One piece at each end of a motor's stator stack carries the coil ends clear of the iron. The same piece should serve both ends. Heights start at the stack's face, in mm.

- Stack: 62 bore, twelve poles 7.5 wide, slots from radius 34 to 43.5, shoes reaching 7.1 and 5.2 from the centreline in turn; three 2.5 holes at radius 46, behind every fourth pole, from a wide one.
- Slot papers stand 3.2 high and must not be crushed by the wire.
- Coils: 0.71 wire, needle-wound, from radius 34.7 outward; their top climbs from 8.1 there to about 10.4 at the outer end.
- Two 1.2 pins per pole, at radius 33.2, 2.25 each side of the centreline, on which wires are tied off in wraps that reach 10.8.
- A ring-shaped circuit board, 89.2 across and 1.6 thick, with three notches 5 wide and 1.25 deep in its outer edge, rests at 12.5 in one position only.
- Room: a 97 bore; above 4.5, a 91.2 bore.
- 325 V, winding at 105 °C, flame-retardant. 10,000 a year.

Glass-filled PA6, flame-retardant, is stiff enough to take the winding tension and insulates as moulded. The mould parts at the face on the stack, so walls, beds and guards rise with draft from a 2.2 mm plate.

Over each pole a bed rises to 4.2 mm. The wire turns there on 1 mm rounded edges and passes above the papers instead of pressing on them. The beds are hollow from below, which avoids thick plastic.

An inner guard 8.5 mm high keeps the coil out of the bore. It holds the pins in holes 4 mm deep and 0.05 mm tight. At the other end the holes stay empty.

The outer wall, 1.25 mm thick at its foot, retains the coils and carries the board at 12.5 mm, 1.7 mm above the highest wire. Three lugs at 45°, 135° and 255° key the board, and their uneven spacing allows one position. Three tapered pegs locate the piece on the stack.

The model, in CadQuery:

```python
"""End insulator."""

import math
import cadquery as cq

CORE_DRAFT = 2.5
STATOR_BORE = 62
POLES, POLE_W, SHOE, SLOT_BACK, SLOT_R = 12, 7.5, 34, 43.5, 0.7
POLE_PITCH = 360 / POLES
POLE_TEETH = ((4, 6.9), (3, 7.2))  # teeth and their pitch in degrees, on even and odd poles, counted from 0
ROTOR_TEETH = 50
TOOTH_SHARE = 0.4
TOOTH_R = 0.4
TOOTH_PITCH = 360 / ROTOR_TEETH
PEG_R, PEG_HOLE, PEG_L = 46, 2.5, 3
PAPER_T = 0.25
PAPER_PLAY = 0.05
LINED = PAPER_PLAY + PAPER_T  # from the iron to the wire
LINER_PROUD = 3.2
COIL_IN = SHOE + 2 * LINED + PAPER_PLAY
PLATE_T, PLATE_D, PLATE_BORE, BED_R = 2.2, 96, 63.2, 1
BED_H = LINER_PROUD + BED_R
WALL_IN, WALL_T, WALL_H, WALL_DRAFT, GUARD_IN, GUARD_H = SLOT_BACK + 0.1, 1.25, 12.5, 0.7, 31.8, 8.5
LUG_ANGLES, LUG_W, LUG_H = (45, 135, 255), 4, 2.5
PIN_D = 1.2
PIN_SUNK = 4
PIN_GRIP = 0.05
PIN_X = 33.2
PIN_Y = 2.25


def lean(depth, angle=CORE_DRAFT):
    return depth * math.tan(math.radians(angle))


def polar(radius, angle):
    return turned((radius, 0), angle)


def turned(point, angle):
    """A point, with its corner radius if it has one, turned about the axis."""
    c, s = math.cos(math.radians(angle)), math.sin(math.radians(angle))
    return (point[0] * c - point[1] * s, point[0] * s + point[1] * c, *point[2:])


PEGS = [polar(PEG_R, 120 * k) for k in range(3)]
POLE_PINS = [(PIN_X, -PIN_Y), (PIN_X, PIN_Y)]  # start and finish


def outline(corners):
    """A face through corners (x, y) or (x, y, radius)."""
    points = [c[:2] for c in corners]
    face = cq.Sketch().polygon([*points, points[0]])
    for x, y, radius in (c for c in corners if len(c) == 3):
        face = face.reset().vertices(cq.selectors.NearestToPointSelector((x, y, 0))).fillet(radius)
    return face.reset()


def section(corners):
    """A half section (radius, z), to revolve about Z."""
    return cq.Workplane("XZ").placeSketch(outline(corners))


def slot_corners(pole, reach=STATOR_BORE / 2 - 2):
    """The winding slot that follows a pole (0 to 11), open to the bore between the two shoes."""

    def side(number):
        teeth, pitch = POLE_TEETH[number % 2]
        edge = ((teeth - 1) * pitch + TOOTH_SHARE * TOOTH_PITCH) / 2
        return [
            (reach, lean(reach, edge)),
            (SHOE, lean(SHOE, edge), TOOTH_R),
            (SHOE, POLE_W / 2, SLOT_R),
            (math.sqrt(SLOT_BACK**2 - POLE_W**2 / 4), POLE_W / 2, SLOT_R),
        ]

    far = [turned((x, -y, *r), POLE_PITCH) for x, y, *r in side(pole + 1)[::-1]]
    return [turned(c, pole * POLE_PITCH) for c in [*side(pole), polar(SLOT_BACK, POLE_PITCH / 2), *far]]


def bed_pockets():
    """The coils' beds are hollow toward the stack."""
    pocket = (
        cq.Workplane("XY")
        .placeSketch(cq.Sketch().rect(SLOT_BACK - SHOE, POLE_W - 3.6).vertices().fillet(1))
        .extrude(BED_H - 1.8, taper=2)
        .val()
    )
    return (
        cq.Workplane("XY")
        .polarArray((SHOE + SLOT_BACK) / 2 - 0.5, 0, 360, POLES)
        .eachpoint(lambda loc: pocket.moved(loc))
    )


outer, slope = WALL_IN + WALL_T, lean(WALL_H - PLATE_T, WALL_DRAFT)
half, top = POLE_W / 2, POLE_W / 2 - lean(BED_H - PLATE_T, 1)

# a bed with rounded edges for the wire, and a guard that keeps the coil out of the bore
bed = (
    cq.Workplane("YZ", origin=(PIN_X, 0, 0))
    .placeSketch(outline([(-half, PLATE_T), (half, PLATE_T), (top, BED_H, BED_R), (-top, BED_H, BED_R)]))
    .extrude(WALL_IN + 0.5 - PIN_X)
)
guard = (
    cq.Workplane("XY", origin=((GUARD_IN + COIL_IN) / 2, 0, PLATE_T))
    .placeSketch(cq.Sketch().rect(COIL_IN - GUARD_IN, POLE_W).vertices().fillet(0.5))
    .extrude(GUARD_H - PLATE_T, taper=1)
)
pole = (
    bed.union(guard)
    .copyWorkplane(cq.Workplane("XY", origin=(0, 0, GUARD_H)))
    .pushPoints(POLE_PINS)
    .hole(PIN_D - PIN_GRIP, PIN_SUNK)
)

insulator = cq.Workplane("XY").circle(PLATE_D / 2).circle(PLATE_BORE / 2).extrude(PLATE_T)
for k in range(POLES):
    insulator = insulator.cut(cq.Workplane("XY").placeSketch(outline(slot_corners(k))).extrude(PLATE_T))
for k in range(POLES):
    insulator = insulator.union(pole.rotate((0, 0, 0), (0, 0, 1), k * POLE_PITCH))
insulator = insulator.cut(bed_pockets())

wall = section(
    [
        (WALL_IN, PLATE_T - 1),
        (outer + 1.5, PLATE_T - 1),
        (outer + 1.5, PLATE_T),
        (outer, PLATE_T, 0.6),
        (outer - slope, WALL_H),
        (WALL_IN + slope, WALL_H),
        (WALL_IN, PLATE_T),
    ]
).revolve(360, (0, 0, 0), (0, 1, 0))
insulator = insulator.union(wall)

lug = (
    cq.Workplane("XY")
    .box(WALL_T - 0.4, LUG_W, LUG_H, centered=(True, True, False))
    .translate((WALL_IN + WALL_T / 2 - 0.03, 0, WALL_H))
)
for angle in LUG_ANGLES:
    insulator = insulator.union(lug.rotate((0, 0, 0), (0, 0, 1), angle))

for x, y in PEGS:
    peg = cq.Solid.makeCone(PEG_HOLE / 2 - 0.3, PEG_HOLE / 2 - 0.1, PEG_L, cq.Vector(x, y, -PEG_L))
    insulator = insulator.union(cq.Workplane(obj=peg))

result = insulator
```
